This shaft carries one driven wheel of an indoor robot, overhung from its bearings. Positions are in mm from its inner end.

- Two 6202 bearings (15 bore, 11 wide) at 0 to 11 and 26 to 37.
- Then a loose spacer to 46, a spur gear to 58 and the wheel hub to 83, all 15 bore. Gear and hub share one 5 × 5 × 32 key, starting at 46.
- One screw at the outer end must clamp hub, gear and spacer against the outer bearing, and let the wheel come off by hand.
- Tyre's middle at 87: up to 530 N, shocks included.
- Torque up to 16 N m; gear pitch diameter 84, so 405 N on the teeth.
- 47 rpm, dry and dusty.
- 400 a year.

Bending at the outer bearing governs. At worst it is 530 × 55.5 + 405 × 20.5 = 37.7 N m, which on 15 mm gives about 114 MPa. C45 yields at about three times that, but the stress reverses at every turn, so fatigue decides. At the bearing's outer edge, at 37, the moment is 530 × 50 + 405 × 15 = 32.6 N m, or 98 MPa, and the tight fit about doubles its effect, to 196 MPa. C45 stands about 250 MPa reversed. That leaves a factor of about 1.3 with the full load at every turn, so the standard bearing bore can stay.

The shaft is turned, then its seats are ground in line. A 19 mm collar between the bearings gives each inner ring a shoulder. Sharp corners where the seats meet this collar would invite cracks and could not be ground, so each has a radius of 0.4 mm, which clears the bearing's 0.6 mm chamfer. Bearings and gear sit on 15.01 mm for a tight fit. From the hub outward the shaft drops to 14.98 mm, so the wheel slides off.

The shaft is 82.5 mm long and ends 0.5 mm inside the hub's face. The end screw's washer therefore presses on the hub and not on the shaft. The M6 thread is 16 mm deep. The keyway is 3 mm deep, and the surface is blackened.

CAD program (FreeCAD, mm):

```python
"""Axle."""

import FreeCAD as App
import Part
from FreeCAD import Vector

PITCH = {3: 0.5, 4: 0.7, 5: 0.8, 6: 1}
WHEEL_BEARING, WHEEL_BEARING_X = (15, 35, 11, 21.4), (103, 129)  # 6202: bore, outside, width, inner ring
AXLE_SEAT, AXLE_D = 15.01, 14.98  # 15 k6 under bearings and gear, 15 f7 under the hub
SEAT_R = 0.4  # where the seats meet the collar; it clears the bearings' 0.6 chamfer
GEAR_X = 149
GEAR_W = 12
HUB_L = 25
HUB_X = GEAR_X + GEAR_W
HUB_END = HUB_X + HUB_L
AXLE_END = HUB_END - 0.5  # the end screw clamps hub, gear and spacer against the bearing
KEY_L, KEY_W, KEY_DEEP = 32, 5, 3  # DIN 6885 A, through gear and hub
KEY_X = GEAR_X + KEY_L / 2


def rod(d, z0, z1, at):
    """A cylinder along the z of each place."""
    return [Part.makeCylinder(d / 2, z1 - z0, p + Vector(0, 0, z0)) for p in at]


def tapped(d, depth, at):
    """Blind threads below each place, drilled three pitches deeper."""
    return rod(d, -depth, 0, at) + rod(d - PITCH[d], -depth - 3 * PITCH[d], 0, at)


def turned(*corners):
    """Revolves corners (diameter, z) about z."""
    points = [Vector(d / 2, 0, z) for d, z in corners]
    section = Part.Face(Part.makePolygon(points + points[:1]))
    return section.revolve(Vector(0, 0, 0), Vector(0, 0, 1), 360)


def slot(x, z, length, width, depth):
    """A round-ended slot along z, centred on z, cut from x outwards."""
    r = width / 2
    low, high = z - length / 2 + r, z + length / 2 - r
    outline = Part.Wire([
        Part.LineSegment(Vector(x, r, low), Vector(x, r, high)).toShape(),
        Part.Arc(Vector(x, r, high), Vector(x, 0, high + r), Vector(x, -r, high)).toShape(),
        Part.LineSegment(Vector(x, -r, high), Vector(x, -r, low)).toShape(),
        Part.Arc(Vector(x, -r, low), Vector(x, 0, low - r), Vector(x, r, low)).toShape(),
    ])
    return Part.Face(outline).extrude(Vector(depth, 0, 0))


start, width = WHEEL_BEARING_X[0], WHEEL_BEARING[2]
second, length = WHEEL_BEARING_X[1] - start, AXLE_END - start
chamfer = 0.8
axle = turned((0, 0), (AXLE_SEAT - 2 * chamfer, 0), (AXLE_SEAT, chamfer), (AXLE_SEAT, width), (19, width), (19, second),
              (AXLE_SEAT, second), (AXLE_SEAT, HUB_X - start - 1), (AXLE_D, HUB_X - start),
              (AXLE_D, length - chamfer), (AXLE_D - 2 * chamfer, length), (0, length))
collar = [e for e in axle.Edges
          if isinstance(e.Curve, Part.Circle) and width - 1 < e.CenterOfMass.z < second + 1]
inner = [e for e in collar if abs(e.Curve.Radius - AXLE_SEAT / 2) < 0.001]
axle = axle.makeFillet(SEAT_R, inner)  # its two inner corners
for hole in tapped(6, 16, [Vector(0, 0, length)]):
    axle = axle.cut(hole)
axle = axle.cut(slot(7.5 - KEY_DEEP, KEY_X - start, KEY_L, KEY_W, KEY_W))

result = axle
Part.show(result)
```
